Background: the first link of a robot finger is open at its back, where a circuit board lies. This piece closes it. Datum: the middle of the opening's lower end, z up along the opening, y outward from the seat.

- Seat: the edges of two side walls, from 7.6 mm off the centre line outward, 42.7 mm long. Over the walls the link is 20 mm wide at the bottom and 18.2 at the top.
- Two M1.6 threads at x = ±7, z = 9.5, in lugs that reach inward to x = ±5.4 and up to z = 11.8.
- The board's parts rise up to 1.2 mm past the seat, within 6.9 mm of the centre line, from z = 13 up.
- A 1.2 mm bundle of wires leaves over the middle of the lower end and moves as the knuckle swings ±20°.
- It takes knocks from tools. Dry rooms.
- Yearly need: 100.

A lid that takes knocks and holds a thread's clamp in under 3 mm wants metal, so it is milled from 7075-T6, like a shallow tray. It arches to 2.9 mm at the centre line and is rounded off at the sides, which buys depth inside without high edges.

A pocket 1.3 mm deep and 14 wide clears the board's parts. Below z = 12.5 it narrows to 9.2 mm, so the cover rests solidly on both lugs under the countersunk screws. Over the board's parts the wall is at least 0.8 mm thick.

The lower end is hollowed by an 18 mm radius, 2 mm deep at the middle, and bevelled outward, which gives the moving wires room. The edge there is only 0.5 mm thick, the cover's thinnest spot, and its corners have to be broken.

Both screws sit near the lower end. The upper end only rests on the walls, so a hard pull there could lift it. I accept that to keep screws away from the board.

The model, in CadQuery:

```python
"""Link cover."""

import math
import cadquery as cq

LINK_W = 20
EAR_X = 9.1
LINK_HEEL, LINK_NAPE = (16.3, 7), (12.6, 49.5)  # ends of the back cover's seam
COVER_H, COVER_CROWN, COVER_POCKET = 1.6, 1.3, 1.3
COVER_POCKET_W = 14  # it spans all the parts on the link board
HEEL_R, HEEL_RISE, HEEL_EDGE, HEEL_BEVEL = 18, 2, 1.8, 3
CLEARANCE = 1.8
HEAD, RIM = 3, 0.1
GRIP = 1.8

COVER_L = math.dist(LINK_HEEL, LINK_NAPE)
COVER_SCREWS = [(x, 1.8, 9.5) for x in (-7, 7)]


def clear_for(screws):
    """Clearance holes, countersunk for such heads."""
    apex = HEAD / 2 + RIM
    hole = (
        cq.Workplane("XY")
        .polyline([
            (0, -GRIP - 0.05),
            (CLEARANCE / 2, -GRIP - 0.05),
            (CLEARANCE / 2, CLEARANCE / 2 - apex),
            (apex + 0.9, 0.9),
            (0, 0.9),
        ])
        .close()
        .revolve(360, (0, 0, 0), (0, 1, 0))
    )
    return [hole.translate(at) for at in screws]


def crowned(half, height, crown, r):
    """A link's section: flat sides and front, the back arched by `crown`, and the arch's corners rounded."""
    return (
        cq.Sketch()
        .segment((-half, 0), (half, 0))
        .segment((half, height))
        .arc((half, height), (0, height + crown), (-half, height))
        .close()
        .assemble()
        .vertices(">Y")
        .fillet(r)
    )


def make_link_cover():
    heel_end = crowned(LINK_W / 2, COVER_H, COVER_CROWN, 1.6)
    nape_end = crowned(EAR_X - 0.1, COVER_H, COVER_CROWN, 1.6)
    cover = (
        cq.Workplane("XY")
        .placeSketch(heel_end, nape_end.moved(cq.Location(cq.Vector(0, 0, COVER_L))))
        .loft(ruled=True)
    )

    mouth = (
        cq.Workplane("XY")
        .box(9.2, COVER_POCKET, 25, centered=(True, False, False))
        .translate((0, 0, -5))
    )
    pocket = (
        cq.Workplane("XY")
        .box(COVER_POCKET_W, COVER_POCKET, COVER_L + 5 - 12.5, centered=(True, False, False))
        .edges("|Y")
        .fillet(1.6)
        .translate((0, 0, 12.5))
    )
    cover = cover.cut(pocket.union(mouth))

    # hollowed for the knuckle's wires, and bevelled
    top = COVER_H + COVER_CROWN + 0.1
    heel = (
        cq.Workplane("XY")
        .polyline([(0, 0), (HEEL_R, 0), (HEEL_R, HEEL_EDGE), (HEEL_R + HEEL_BEVEL, top), (0, top)])
        .close()
        .revolve(360, (0, 0, 0), (0, 1, 0))
        .translate((0, 0, HEEL_RISE - HEEL_R))
    )
    cover = cover.cut(heel)

    for hole in clear_for(COVER_SCREWS):
        cover = cover.cut(hole)
    return cover


result = make_link_cover()
```
